This shaft takes a hoist's hand-wheel torque through the hollow load sheave to the gears: 25 N m, half more at proof. Depths are from the sheave's middle, positive toward the hand wheel.

- Sheave bore, greased, the shaft's only bearing: 21.5 mm from −56 to −26, then 19 mm to +32. Its step takes thrust.
- Two 54-tooth gears, module 1.5, profile shift −0.6, at −57.5 to −67.5, centres 46.5 mm to either side. Ratio 6.75. A bracket lies at −68.9.
- Brake seat at 32.5 to 46, driven by its bore: 19.1 mm with flats 16.1 mm apart. The brake presses it toward the gears with about 1.7 kN.
- Hand wheel hub at 46.3 to 67, threaded Tr 16 x 24 (P4), six starts, right-hand. It may unscrew 0.5 mm, to a washer held by an M10 castle nut and split pin.
- Cover at 85.

The shaft goes in from the gear side. Quantity: 8,000 a year.

Since the shaft enters from the gear side, its journals step down toward the hand wheel, from 21.44 to 18.94 mm, each with 0.06 mm of play and the thrust step between them.

The ratio needs an 8-tooth pinion. A profile shift of +0.6 avoids undercut and matches the gears' −0.6. Behind it a 9.9 mm neck, just below the tooth roots, lets the hob run out. The neck is the weakest section: 16 × 25 N m / (π × 9.9³) = 131 MPa in shear, about 197 MPa at proof.

Two flats 16 mm apart turn the brake seat, and the shoulders where they end take the clamp force. An 11 mm relief separates them from the six-start thread. The thread ends at 67.5 mm in a shoulder for the washer, which sets the 0.5 mm of travel.

It is turned from 20MnCr5, milled, hobbed and carburised, and its journals are ground. The M10 tail is left soft, so that its thread and pin hole stay tough.

The part in build123d (millimetres):

```python
"""Drive shaft."""

from math import acos, atan2, cos, degrees, hypot, pi, radians, sin, tan
from build123d import *

END_PLAY = 0.5
DRIVE_PINION = (1.5, 8, 0.6, 16.2)
BACKLASH = 0.1
JOURNAL_END = 32
LOAD_GEAR_W = 24
SHEAVE_END = JOURNAL_END + LOAD_GEAR_W
DISC_AT = SHEAVE_END + 1.5
DISC_T = 10
BORE_FRONT, BORE_BACK, BORE_STEP, SHAFT_PLAY = 21.5, 19, 26, 0.06  # the drive shaft's greased bearings and thrust step in the sheave
BRAKE_THREAD, BRAKE_PITCH, BRAKE_STARTS = 16, 4, 6  # Tr 16 x 24 (P4): too steep to wedge on the linings or on the stop washer
BRAKE_LEAD, BRAKE_CORE = BRAKE_PITCH * BRAKE_STARTS, BRAKE_THREAD - BRAKE_PITCH
THREAD_ANGLE, CREST_PLAY, FLANK_PLAY, BRAKE_RELIEF, TAIL_THREAD = 30, 0.25, 0.15, 11, 10
SEAT_AT = JOURNAL_END + END_PLAY
SEAT_L = 13.5
SEAT_END = SEAT_AT + SEAT_L
HUB_END = 67
SPLIT_PIN_AT, SPLIT_PIN_D, SHAFT_END = 79, 2.5, 83


def polar(radius, angle, about=(0, 0)):
    return about[0] + radius * cos(radians(angle)), about[1] + radius * sin(radians(angle))


def steps(z, *lengths):
    """Outline (r, z) of a shaft from z on; each length is: diameter, where it ends, and chamfers at its start and end."""
    points = []
    for d, end, *edges in lengths:
        first, last = edges or (0, 0)
        points += [(d / 2 - first, z), (d / 2, z + first), (d / 2, end - last), (d / 2 - last, end)]
        z = end
    return list(dict.fromkeys(points))


def turned(outline, bore=0):
    with BuildPart() as body:
        with BuildSketch(Plane.XZ):
            Polygon((bore / 2, outline[0][1]), *outline, (bore / 2, outline[-1][1]), align=None)
        revolve(axis=Axis.Z)
    return body.part


ROOT_W = BRAKE_PITCH / 2 - (BRAKE_PITCH / 2 + 2 * CREST_PLAY) * tan(radians(THREAD_ANGLE / 2))
SHAFT_GROOVE = (BRAKE_CORE / 2 - CREST_PLAY, BRAKE_THREAD / 2, ROOT_W + FLANK_PLAY, SEAT_END + BRAKE_PITCH / 2)


def thread_groove(root, crest, width, z):
    """One turn of one start."""
    depth = 1.1 * (crest - root)
    mouth = width / 2 + abs(depth) * tan(radians(THREAD_ANGLE / 2))
    with BuildPart() as groove:
        with BuildLine():
            Helix(BRAKE_LEAD, BRAKE_LEAD, root, center=(0, 0, z))
        with BuildSketch(Plane.XZ):
            Polygon((root, z - width / 2), (root + depth, z - mouth), (root + depth, z + mouth), (root, z + width / 2), align=None)
        sweep(is_frenet=True)
    return groove.part


def toothed(module, teeth, shift, tip, backlash=BACKLASH):
    """Section of a hobbed 20 degree spur gear with a tooth on +x."""
    alpha, pitch_r, corner = radians(20), module * teeth / 2, 0.3 * module
    thick = module * (pi / 2 + 2 * shift * tan(alpha)) - backlash
    deep = module * (1.25 - shift) - corner
    flank = []
    for slope in (pi / 2, radians(45), radians(28), alpha):  # the root fillet that the hob's corner leaves
        x, y = deep / tan(slope) + corner * cos(slope), pitch_r - deep - corner * sin(slope)
        flank.append((hypot(x, y), (thick / 2 + deep * tan(alpha) + corner / cos(alpha) + deep / tan(slope)) / pitch_r - atan2(x, y)))
    for r in [flank[-1][0] + (tip / 2 - flank[-1][0]) * share for share in (0.15, 0.4, 0.7, 1)]:  # the involute
        pressure = acos(pitch_r * cos(alpha) / r)
        flank.append((r, thick / 2 / pitch_r + tan(alpha) - alpha - tan(pressure) + pressure))
    with BuildSketch() as section:
        with BuildLine():
            for k in range(teeth):
                rise, fall, following = ([polar(r, (k + step) * 360 / teeth + way * degrees(a)) for r, a in flank] for step, way in ((0, -1), (0, 1), (1, -1)))
                add([Edge.make_spline(rise), Edge.make_three_point_arc(rise[-1], polar(tip / 2, k * 360 / teeth), fall[-1]),
                     Edge.make_spline(fall), Edge.make_line(fall[0], following[0])])
        make_face()
    return section.sketch


DRIVE_SHAFT = steps(-DISC_AT - DISC_T - 0.5, (DRIVE_PINION[3], 1.5 - DISC_AT, 0.4, 0), (9.9, -BORE_STEP - 13), (BORE_FRONT - SHAFT_PLAY, -BORE_STEP),
                    (BORE_BACK - SHAFT_PLAY, SEAT_END), (BRAKE_RELIEF, SEAT_END + BRAKE_PITCH), (BRAKE_THREAD, HUB_END + END_PLAY, 0, 1), (TAIL_THREAD, SHAFT_END, 0, 1))


def geared_shaft(outline, gear, start, end):
    with BuildPart() as shaft:
        add(turned(outline))
        with BuildSketch(Plane.XY.offset(start)):
            Circle(gear[3])
            add(toothed(*gear[:3], gear[3] + 0.2), mode=Mode.SUBTRACT)
        extrude(amount=end - start, mode=Mode.SUBTRACT)
    return shaft.part


def two_flats(play=0):
    """Section of the two flats that drive the brake seat."""
    with BuildSketch() as section:
        Circle((BORE_BACK + play) / 2)
        Rectangle(BRAKE_THREAD + play, 2 * BORE_BACK, mode=Mode.INTERSECT)
    return section.sketch


with BuildPart() as shaft:
    add(geared_shaft(DRIVE_SHAFT, DRIVE_PINION, DRIVE_SHAFT[0][1], DRIVE_SHAFT[2][1]))
    with BuildSketch(Plane.XY.offset(SEAT_AT)):
        Circle(BORE_BACK)
        add(two_flats(), mode=Mode.SUBTRACT)
    extrude(amount=SEAT_L, mode=Mode.SUBTRACT)
    with PolarLocations(0, BRAKE_STARTS):
        add(thread_groove(*SHAFT_GROOVE), mode=Mode.SUBTRACT)
    with Locations(Location((0, 0, SPLIT_PIN_AT), (90, 0, 0))):
        Hole(SPLIT_PIN_D / 2)

result = shaft.part
```
